We need 1,000 small pivots a year, two for each prosthetic thumb, on which the links that bend the thumb swing. Each goes in from outside through a carrier lug 2.4 mm thick with an M3 thread right through it; just 0.05 mm inside the lug lies the link, 1.0 mm thick with a 2.04 mm eye, and it loads the pivot sideways with up to 150 N when the drive stalls. A soft cover lies close over the lug, so the outside must stay low, and the thumb has to come off for service from that side.

Service from outside suggests a pin that screws into the lug and carries the link on its free end.

The M3 thread lies inside the lug, with a 0.8 mm relief under the head so that the head seats flat. Beyond the thread comes a plain 2 mm shank, 1.6 mm long, which passes right through the link. The head is 4.4 mm across and only 0.9 mm high, with a screwdriver slot 1 mm wide and 0.5 mm deep.

The link's middle is 0.55 mm from the lug, so 150 N bends the shank to about 105 MPa and shears it at 48 MPa. Wear matters more than strength: the link's eye rocks on this short length at every grip. So the pin is turned from 420 stainless, then hardened and ground. The same rocking can work the thread loose, so the pin goes in with thread-locker, of a removable grade that still lets a screwdriver take it out for service.

CAD program (build123d, mm):

```python
"""Thumb anchor pin."""

from build123d import *

PLAY = 0.05  # beside each running face
DOWEL = 2.0
PIN_SLOT = (1.0, 0.5)
LINK_T = 1.0
THUMB_SEAT_HALF = 6.3
THUMB_LINK_X = THUMB_SEAT_HALF + PLAY
THUMB_HALF = THUMB_LINK_X + LINK_T
CARRIER_HALF = 9.8
LUG_THREAD, LUG_HEAD, LUG_RELIEF = 3, (4.4, 0.9), 0.8  # of the pins that screw into the carrier's lugs


def lathe_profile(points):
    """The half section of a round piece along z, from (radius, z) corners."""
    return Face(Wire.make_polygon([(r, 0, z) for r, z in points]))


LUG_T = CARRIER_HALF - THUMB_HALF - PLAY
ANCHOR_STUB = (DOWEL, LUG_T + LINK_T + 0.6)


def lug_pin_outline(d, length):
    """A plain shank behind a thread, which screws into the carrier's lug until the head stops it."""
    (head, high), r = LUG_HEAD, LUG_THREAD / 2
    return [(d / 2 - 0.15, -length), (d / 2, -length + 0.3), (d / 2, -LUG_T), (r - 0.2, -LUG_T), (r, -LUG_T + 0.2), (r, -LUG_RELIEF), (r - 0.35, -LUG_RELIEF), (r - 0.35, 0), (head / 2, 0), (head / 2, high - 0.3), (head / 2 - 0.3, high)]


outline = lug_pin_outline(*ANCHOR_STUB)

top = outline[-1][1]
with BuildPart() as pin:
    revolve(lathe_profile([(0, outline[0][1]), *outline, (0, top)]), Axis.Z)
    with Locations((0, 0, top)):
        Box(8, PIN_SLOT[0], 2 * PIN_SLOT[1], mode=Mode.SUBTRACT)

result = pin.part
```
